This is the body of a servo motor that carries its drive on top; 4,000 are needed a year. Stations run rearward from the mounting face, heights from the shaft axis. A flange with a 62.97 mm spigot enters at station 20, with M4 screws on a 69 mm circle at 56° and every 90° on, anticlockwise from the right as seen from the rear. A steel stator, 63.1 mm across, lies from 49 to 148 and reacts 8.7 N m at up to 130 °C; a bearing shield, 62.05 mm across, lies from 172 to 184.5. Both have a keyway about 4 mm wide on top. The drive's underside is at height 39.7 on 1.3 mm washers, with M4 screws 24.5 mm either side at stations 106, 174.5 and 201.5; leads rise at 164.5 and 205.5. A cover closes station 219 with M3 screws at (±27.5, 32) and (±19.3, -28.6). M5 mounting screws at all four corners, in slots at 45° from a 75 mm to an 82 mm circle, need room for a key.

Everything inside is round and in line, so I extrude one section in 6063-T6, saw it and bore it. A cast bore would need draft over 199 mm. The raw 59 mm hole is opened to 63 mm for flange and stator and 62 mm for the shield, and the 59 mm left at the rear is the shield's stop.

Stator and shield are shrunk in. The stator is 0.1 mm larger than its bore. Aluminium outgrows steel by 0.0007 mm a kelvin here, so the grip lasts past 130 °C. Holes for three 4 mm dowels go down through the deck into the keyways, as a second hold and to clock both parts.

The section has round flanks, a flat deck at 38.4 mm and reliefs along the lower corners, where boring leaves 3.0 mm of wall. Scoops milled to station 55.5 let the key reach the upper screws. The two lead windows are 26 x 11 mm.

The model, in CadQuery:

```python
"""Housing. z is the station behind the mounting face, y the height above the shaft axis, and x points right as seen from the rear."""

import math
import cadquery as cq

LEAD_IN = 0.5
PRESS = 0.02
FLANGE = 70
TIE_CIRCLE = 69
TIE_ANGLE = 56
NECK_AT = 20  # where the flange meets the housing
FLANK_ANGLE = 11
RELIEF, RELIEF_R, LOBE_R = 23.2, 4, 3
KEEL_HALF = 16
LOBE_TOP = 30.5
DECK, DECK_EDGE = 38.4, 0.6  # flat top of the housing, above the axis
FLANK_TIP = FLANGE / 2 / math.cos(math.radians(FLANK_ANGLE))
WALL_X = FLANK_TIP - RELIEF * math.tan(math.radians(FLANK_ANGLE))
HOUSING_END_AT = 219
RAW_BORE = 59  # as extruded
SCOOP_AT, SCOOP_R = 55.5, 8
BLOCK_CHAMFER, SCOOP_CHAMFER, SCOOP_CHAMFER_AT = 3.2, 1.3, 51  # the block's front edge; the outer edge of each scoop's floor, and where it runs out
WINDOW_W, WINDOW_L, WINDOW_R, WINDOWS_AT = 26, 11, 3.5, (164.5, 205.5)  # for the phase plug and the encoder lead
TIE_THREAD, TRAY_THREAD, COVER_THREAD = 11, 9.5, 8.5  # depths
DOWEL_D = 4
DOWELS_AT = (80, 136, 178)
SHEET, STACKS, SHEETS_A_STACK = 0.5, 3, 66
STACK_L = SHEET * SHEETS_A_STACK
ACTIVE_AT, ACTIVE_L = 49, STACKS * STACK_L
ACTIVE_END_AT = ACTIVE_AT + ACTIVE_L
STATOR_D = 63
REAR_BEARING_AT = 172
SHIELD_D = 62
SHIELD_T = 12.5
SHIELD_END_AT = REAR_BEARING_AT + SHIELD_T
COVER_TOP_SCREW = (27.5, 32)
DRIVE_AT = 69
TRAY_SCREW_X, TRAY_SCREW_Y = 24.5, (37, 105.5, 132.5)  # beside the boards, so that the finished drive goes on and comes off whole


def polar(radius, angle):
    return radius * math.cos(math.radians(angle)), radius * math.sin(math.radians(angle))


def both(*spots):
    """Each place, and its twin on the other side."""
    return [(side * x, y) for x, y in spots for side in (-1, 1)]


TIES = [polar(TIE_CIRCLE / 2, TIE_ANGLE + 90 * k) for k in range(4)]
COVER_SCREWS = both(COVER_TOP_SCREW, polar(TIE_CIRCLE / 2, -TIE_ANGLE))
TRAY_SCREWS = both(*[(TRAY_SCREW_X, y) for y in TRAY_SCREW_Y])


def rounded(corners, z):
    """A closed outline at station z from (x, y, corner radius), listed anticlockwise."""
    bends = []
    for before, (x, y, radius), after in zip(corners[-1:] + corners, corners, corners[1:] + corners[:1]):
        corner = cq.Vector(x, y)
        a = (cq.Vector(before[0], before[1]) - corner).normalized()
        b = (cq.Vector(after[0], after[1]) - corner).normalized()
        half = a.getAngle(b) / 2
        reach = radius / math.tan(half)
        middle = corner + (a + b).normalized() * (radius / math.sin(half) - radius)
        bends.append((radius, *[(p.x, p.y) for p in (corner + a * reach, middle, corner + b * reach)]))
    outline = cq.Workplane("XY", origin=(0, 0, z)).moveTo(*bends[-1][3])
    for radius, start, middle, end in bends:
        outline = outline.lineTo(*start)
        if radius:
            outline = outline.threePointArc(middle, end)
    return outline.close()


def symmetric(right):
    """All corners of an outline, from those of its right half, bottom to top."""
    return right + [(-x, y, radius) for x, y, radius in reversed(right)]


def turned(points):
    """A round piece, from the (diameter, z) of its half section."""
    return cq.Workplane("XZ").polyline([(d / 2, z) for d, z in points]).close().revolve(360, (0, 0, 0), (0, 1, 0))


def rounded_rect(width, length, radius):
    return cq.Sketch().rect(width, length).vertices().fillet(radius)


BELLY = [(KEEL_HALF, -FLANGE / 2, LOBE_R), (RELIEF, -LOBE_TOP, LOBE_R), (RELIEF, -RELIEF, RELIEF_R), (WALL_X, -RELIEF, LOBE_R), (FLANK_TIP, 0, FLANGE / 2)]
BODY = symmetric(BELLY + [(WALL_X, RELIEF, 2 * LOBE_R), (WALL_X, DECK - DECK_EDGE, 0), (WALL_X - DECK_EDGE, DECK, 0)])


def housing_bore():
    # (diameter, station): the seats of flange, stator and rear shield, all in line
    return [(STATOR_D + 2 * LEAD_IN, NECK_AT), (STATOR_D, NECK_AT + 2 * LEAD_IN), (STATOR_D, ACTIVE_END_AT), (SHIELD_D, ACTIVE_END_AT + LEAD_IN),
            (SHIELD_D, SHIELD_END_AT), (RAW_BORE, SHIELD_END_AT)]


def level(y):
    """A workplane at this height, facing down, with (x, station) as its coordinates."""
    return cq.Workplane("XZ", origin=(0, y, 0))


scoop_middles = both((RELIEF + 2 * SCOOP_R, SCOOP_AT / 2))

housing = rounded(BODY, NECK_AT).extrude(HOUSING_END_AT - NECK_AT)
housing = housing.cut(turned([(0, NECK_AT), *housing_bore(), (RAW_BORE, HOUSING_END_AT), (0, HOUSING_END_AT)]))

# room for the upper mounting screws and their key
scoops = (
    level(RELIEF)
    .pushPoints(scoop_middles)
    .placeSketch(rounded_rect(4 * SCOOP_R, SCOOP_AT, SCOOP_R))
    .extrude(-DECK)
    .faces("<Y")
    .edges()
    .fillet(RELIEF_R)
)
housing = housing.cut(scoops)

# the chamfer of the deck runs on round the scoops
housing = housing.cut(
    level(DECK)
    .pushPoints(scoop_middles)
    .placeSketch(rounded_rect(4 * SCOOP_R + 2 * DECK_EDGE, SCOOP_AT + 2 * DECK_EDGE, SCOOP_R + DECK_EDGE))
    .extrude(2 * DECK_EDGE, taper=45)
)

# and their floors have one on the outer edge
slot_d = 2 * (SCOOP_CHAMFER + 0.6 + RELIEF_R / 4)
housing = housing.cut(
    level(RELIEF + RELIEF_R / 4)
    .pushPoints(both((WALL_X + 0.6, SCOOP_CHAMFER_AT / 2)))
    .slot2D(SCOOP_CHAMFER_AT + slot_d, slot_d, 90)
    .extrude(SCOOP_CHAMFER + 0.5 + RELIEF_R / 4, taper=45)
)

housing = housing.cut(
    cq.Workplane("YZ")
    .polyline([(DECK - BLOCK_CHAMFER, NECK_AT), (DECK, NECK_AT), (DECK, NECK_AT + BLOCK_CHAMFER)])
    .close()
    .extrude(FLANGE / 2, both=True)
)

housing = housing.cut(
    level(DECK)
    .pushPoints([(0, station) for station in WINDOWS_AT])
    .placeSketch(rounded_rect(WINDOW_W, WINDOW_L, WINDOW_R))
    .extrude(DECK / 2)
)

tray_holes = level(DECK).pushPoints([(x, DRIVE_AT + y) for x, y in TRAY_SCREWS]).circle(2).extrude(TRAY_THREAD)
dowel_holes = level(DECK).pushPoints([(0, station) for station in DOWELS_AT]).circle((DOWEL_D - PRESS) / 2).extrude(DECK / 2)
tie_holes = cq.Workplane("XY", origin=(0, 0, NECK_AT)).pushPoints(TIES).circle(2).extrude(TIE_THREAD)
cover_holes = cq.Workplane("XY", origin=(0, 0, HOUSING_END_AT)).pushPoints(COVER_SCREWS).circle(1.5).extrude(-COVER_THREAD)
housing = housing.cut(tray_holes).cut(dowel_holes).cut(tie_holes).cut(cover_holes)

result = housing
```
